The left wing of a survey drone slides onto a tube and is held by a sprung hook. Design the wing's inner end, which carries hook, pin and plug.

x outboard from the fuselage's centreline, y aft and z up from the spar's axis.
- Wing: ends at x 48; nose y -61, chord 205, 15 above and 11 below z -2; skins 1 thick.
- Spar sleeve: 20 across, from x 48 outward.
- Locating pin: 6 × 28 at y 83, z -0.8, standing out 11.
- Plug: 22 × 8 at y 55, z -0.5, its flange's face at x 51.
- Lock lever: 10 wide, on a 3 × 16 pin at x 70, y 25, z 4. It swings 6.5°. Its hook leaves through the wing's end; its button is pressed down at about x 93, over a spring 5 across and 10 long standing on z -6.
- Twist about the spar: 4 N m.
- 200 a year.

Several small holders have to sit in exact relation to one another inside a thin wing. Printing them as one piece in PA12 powder avoids a jig and a mould.

The rib is 3 mm thick, so the plug's flange rests on its back while the mating face lies flush with the wing's end. The outline follows the inside of the skins, less 0.15 mm for adhesive, and stops at 88% of the chord.

The pin takes the twist: 4 N m over 83 mm is 48 N. Its boss is 10 across and holds it 17 mm deep, more than the 11 mm that stand out.

For the lever there are two cheeks 2.6 mm thick and 10.6 apart, joined by a floor. A short peg keeps the spring in place, and a stop ends the swing at 6.5°. The cradle reaches about 50 mm from the rib, so a thumb on the button would bend it. A saddle beside the button is therefore bonded to the aft side of the spar's sleeve. It reaches less than 0.5 mm over the sleeve, so the adhesive in the 0.05 mm gap carries the push: on about 170 mm², 50 N are 0.3 N/mm² in shear. But the thumb presses 15 mm aft of the bond, which is 15 mm long and 11 mm high, and so also pulls at its upper edge with 50 × 15 / (15 × 11² / 6) = 2.5 N/mm². Epoxy may hold little more than that on PA12, so load a bonded first piece with 50 N. If the bond opens, the saddle must reach over the sleeve, up to z 11.

The model, in CadQuery:

```python
"""Left root rib."""

import math
import cadquery as cq

SKIN_WALL = 1
BOND = 0.15
TRAILING_EDGE = 1.1  # half thickness, two skins meet there
WING_ROWS = ((40, -61, 205, 15, 11), (300, -60, 201, 14.8, 10.8), (600, -56, 186, 14, 10), (850, -51, 167, 13.2, 9.2), (1020, -47, 151, 12.7, 8.7), (1131, -44, 138, 12, 8))  # x, nose y, chord, height above and below the seam
WING_SEAM = -2
ROOT_X = 48
SOCKET_D = 20
LOCK_PIVOT = (70, 25, 4)
ROOT_PLUG = (55, -0.5)
ROOT_PIN = (83, -0.8)
PLUG = (22, 8)
LOCK_WIDE = 10
LOCK_SWING = 6.5
LOCK_SPRING_X = 23


def bar(xs, ys, zs):
    size = (xs[1] - xs[0], ys[1] - ys[0], zs[1] - zs[0])
    return cq.Workplane("XY", origin=(xs[0], ys[0], zs[0])).box(*size, centered=False)


def both(v):
    return (-v, v)


def even(rows, count):
    """Rows at even steps, on curves through the given ones that never overshoot them."""
    steps = [math.hypot(b[0] - a[0], max(abs(v - u) for u, v in zip(a[1:4], b[1:4]))) for a, b in zip(rows, rows[1:])]
    rates = [[(v - u) / h for u, v in zip(a, b)] for a, b, h in zip(rows, rows[1:], steps)]
    slopes = [rates[0], *([2 * p * q / (p + q) if p * q > 0 else 0 for p, q in zip(a, b)] for a, b in zip(rates, rates[1:])), rates[-1]]
    out = []
    for i in range(count):
        s, k = i * sum(steps) / (count - 1), 0
        while k < len(steps) - 1 and s > steps[k]:
            s, k = s - steps[k], k + 1
        t, h = s / steps[k], steps[k]
        out.append(tuple((1 + 2 * t) * (1 - t) ** 2 * a + t * (1 - t) ** 2 * h * p + t * t * (3 - 2 * t) * b + t * t * (t - 1) * h * q
                         for a, b, p, q in zip(rows[k], rows[k + 1], slopes[k], slopes[k + 1])))
    return tuple(out)


def between(table, x):
    """The row at x, straight between its neighbours."""
    k = min(max(sum(r[0] <= x for r in table), 1), len(table) - 1)
    a, b = table[k - 1], table[k]
    return tuple(u + (v - u) * (x - a[0]) / (b[0] - a[0]) for u, v in zip(a, b))


def foil(chord, up, down, tail=TRAILING_EDGE, wall=0.0, end=1.0, count=14):
    """Points (along the chord, height) of an aerofoil from its lower tail round the nose; with a wall, of the room in it."""
    shape = lambda u: 2.969 * u ** 0.5 - 1.26 * u - 3.516 * u ** 2 + 2.843 * u ** 3 - 1.036 * u ** 4
    sides = []
    for high, way in ((down, -1), (up, 1)):
        at = lambda u: cq.Vector(chord * u, (high - 0.3 * tail) * shape(u) + tail * u)
        points = []
        for k in range(1, count + 1):
            u = (k / count) ** 2 * min(end, 1 - wall / chord)
            ahead = (at(u + 1e-6) - at(u - 1e-6)).normalized()
            points.append(at(u) + cq.Vector(ahead.y, -ahead.x) * wall)
        sides.append([(p.x, way * p.y) for p in points])
    return [*sides[0][::-1], (wall, 0), *sides[1]]


def wing_points(x, wall=0.0, end=1.0):
    """The wing's section at x, as points (y, z)."""
    _, nose, chord, up, down = between(even(WING_ROWS, 200), x)
    return [(nose + y, WING_SEAM + z) for y, z in foil(chord, up, down, wall=wall, end=end)]


def lock_cradle():
    """Cheeks, spring seat and stop for a lock lever that pivots at the origin, and the room to cut for its pin and its way through the wall."""
    half = LOCK_WIDE / 2 + 0.3
    body = bar((-20, 31), both(half + 2.6), (-11.4, -10))
    for y in (half, -half - 2.6):
        cheek = (
            cq.Workplane("XZ", origin=(0, y, 0))
            .polyline([(-20, -11), (31, -11), (31, -1), (5, -1), (5, 3.6), (-20, 3.6)])
            .close()
            .extrude(-2.6)
        )
        body = body.union(cheek)
    body = body.union(cq.Workplane("XY", origin=(LOCK_SPRING_X, 0, -11)).circle(3.4 / 2).extrude(4))
    body = body.union(bar((28, 31), both(3), (-11, -2 - 29.7 * math.tan(math.radians(LOCK_SWING)))))
    pin = cq.Workplane("XZ").circle(3.05 / 2).extrude(9, both=True)
    slot = bar((-24, -18), both(6), (-2.05, 6.2)).edges("|X").fillet(1.5)
    return body, pin, slot


def make_left_root_rib():
    points = wing_points(ROOT_X + 3, SKIN_WALL + BOND, 0.88)
    rib = (
        cq.Workplane("YZ", origin=(ROOT_X, 0, 0))
        .spline(points, parameters=list(range(len(points))))
        .close()
        .extrude(3)
    )
    rib = rib.union(cq.Workplane("YZ", origin=(ROOT_X + 1, *ROOT_PIN)).circle(10 / 2).extrude(18))

    cradle, pin, slot = (part.translate(LOCK_PIVOT) for part in lock_cradle())
    rib = rib.union(cradle).cut(pin).cut(slot)
    rib = rib.union(bar((LOCK_PIVOT[0] + 16, LOCK_PIVOT[0] + 31), (5, LOCK_PIVOT[1] - 7), (-7.4, 3)))  # a saddle bonded to the sleeve's aft side, beside the button

    socket = cq.Workplane("YZ", origin=(40, 0, 0)).circle((SOCKET_D + 0.1) / 2).extrude(70)
    pin_hole = cq.Workplane("YZ", origin=(40, *ROOT_PIN)).circle(6.1 / 2).extrude(ROOT_X + 17 - 40)
    plug_window = (
        cq.Workplane("YZ", origin=(ROOT_X - 1, *ROOT_PLUG))
        .rect(PLUG[0] + 0.3, PLUG[1] + 0.3)
        .extrude(5)
        .edges("|X")
        .fillet(1.6)
    )
    return rib.cut(socket).cut(pin_hole).cut(plug_window)


result = make_left_root_rib()
```
